The stepper of a 5:1 belt reducer needs a mount that also sets the belt's tension.

Work from the output shaft's axis, with x toward the motor, and from the reducer case's top face. The motor's axis belongs at x 97.7 and must move at least 1.5 mm each way along x. Its face is 86 square, with a 73 mm pilot 2 high, four 6.6 mm holes on a 69.6 square through a 9 mm flange, and the shaft pointing down into the case. The small pulley's hub, 27 across, stands 2 above the case.

The case's top is 170 wide and runs to x 155. A bearing lid covers it up to x 42. The belt room below is open, 56 wide at the motor's axis and 123 wide at the lid; keep chips out of it.

At 8.5 N m the belt pulls with 590 N on top of its tension. Each machine has three reducers, so 360 a year.

Belt tension comes from sliding the whole plate. It has four slots, 6.6 x 10.6 mm, along x, which allow 2 mm each way. They lie at x 85 and 135 and 53 mm either side of the middle. M6 screws with 12 mm washers clear the motor's 43 mm half width there by 4 mm.

I mill it from 12 mm 6061 plate. The motor's M6 x 20 screws pass its 9 mm flange and find 11 mm of thread, so no nuts are needed inside the case. The pilot sits in a 73.1 mm bore with a small lead-in. The bore goes right through and so clears the pulley's hub.

The plate is 104 x 124 mm, from x 47 to 151. It covers the belt room except for a gap of 5 mm beside the lid, which a foam strip closes. The gap lets the plate slide: at the ends of its travel it stays 3 mm from the lid and 2 mm inside the case's end. Without the strip, chips would fall straight into the belt room: the gap is 3 to 7 mm wide, depending on the belt's setting. The strip is of soft foam, 8 mm thick, 12 mm high and 124 mm long, glued to the plate's edge at x 47; the lid squeezes it to the width of the gap, by 1 mm at the least. The lid goes on after the plate, so a thin steel rule holds the foam back while the lid comes down, and is then drawn out. The model shows the metal alone. All features are cut from one side, so bore, threads and slots share one set-up.

The model, in CadQuery:

```python
"""Motor plate. z = 0 is the case's mounting face, 38 below the top face that the plate lies on."""

import cadquery as cq

CLEARANCE = {3: 3.4, 4: 4.5, 5: 5.5, 6: 6.6, 8: 9, 10: 11}

LEAD_IN = 0.5  # at the mouth of each round seat
CENTRES = 97.7  # belt of 100 teeth
CASE_H = 38
ADJUST = 4
MOUNT_T, MOUNT_W, MOUNT_BACK, MOUNT_FRONT = 12, 124, 47, 151
MOUNT_FIX = [(x, y) for x in (85, 135) for y in (-53, 53)]
MOTOR_PILOT = 73

plate = (
    cq.Workplane("XY", origin=(0, 0, CASE_H))
    .center((MOUNT_BACK + MOUNT_FRONT) / 2, 0)
    .rect(MOUNT_FRONT - MOUNT_BACK, MOUNT_W)
    .extrude(MOUNT_T)  # a foam strip, 8 thick, is glued to the edge at MOUNT_BACK
)
plate = (
    plate.faces(">Z").workplane(origin=(CENTRES, 0, 0))
    .hole(MOTOR_PILOT + 0.1)
    .faces(">Z").edges("%CIRCLE").chamfer(LEAD_IN)
)
plate = plate.faces(">Z").workplane(origin=(CENTRES, 0, 0)).rarray(69.6, 69.6, 2, 2).hole(6)
plate = (
    plate.faces(">Z").workplane(origin=(0, 0, 0))
    .pushPoints(MOUNT_FIX)
    .slot2D(CLEARANCE[6] + ADJUST, CLEARANCE[6])
    .cutThruAll()
)

result = plate
```
